The crew of a bomb-disposal robot wants one hand tool to travel upright on its deck, where a gloved hand can pull it out.

- The tool has a round shank up to 18 mm across and weighs about 100 g. At least 25 mm of it should be held.
- The deck is 5 mm thick and offers a single M5 thread, 22 mm from its edge. Nothing may stand over that edge.
- The thread goes through into a sealed hull, so the joint must take sealant and stay tight under a hose.
- The fixing must be reached from above with an ordinary key.
- Outdoor use, with mud and rain.
- One on each robot, 150 robots a year.

A plain round cup answers this and is turned from 6061-T6 bar in one simple job. It has no drain, so rain has to be wiped out. The bore is 19 mm, so an 18 mm shank drops in with 0.5 mm all round, and it is 29 mm deep.

The one screw goes through the floor from inside. A button-head M5 is 9.5 mm across, so it fits in the bore with room for the key, and the tool then stands over it. The head is 2.75 mm high and the mouth's chamfer takes 0.5 mm, so the cup is 33 mm high and holds 25.75 mm of the shank. At 30 mm high it would hold only 22.75 mm, 2.25 mm less than the 25 mm asked for. The floor is 4 mm thick with a 5.5 mm hole. A 10 mm screw therefore uses the deck's whole 5 mm of thread.

The outside is 24 mm, which leaves a 2.5 mm wall and keeps the cup 10 mm inside the deck's edge. Its flat foot gives the sealant a ring about 8 mm wide round the screw. The outer corners are chamfered by 0.5 mm for gloves.

CAD program (CadQuery, mm):

```python
"""Tool cup."""

import cadquery as cq

CLEAR = {2: 2.4, 3: 3.4, 4: 4.5, 5: 5.5, 6: 6.6, 8: 9}

cup = (
    cq.Workplane("XY")
    .circle(24 / 2)
    .extrude(33)
    .faces(">Z")
    .workplane()
    .cboreHole(CLEAR[5], 19, 33 - 4)  # the tool stands on the screw's head
)

# every corner but the inner one, around the floor
cup = (
    cup.edges("%CIRCLE")
    .filter(lambda e: not (abs(e.radius() - 19 / 2) < 0.01 and abs(e.Center().z - 4) < 0.01))
    .chamfer(0.5)
)

result = cup
```
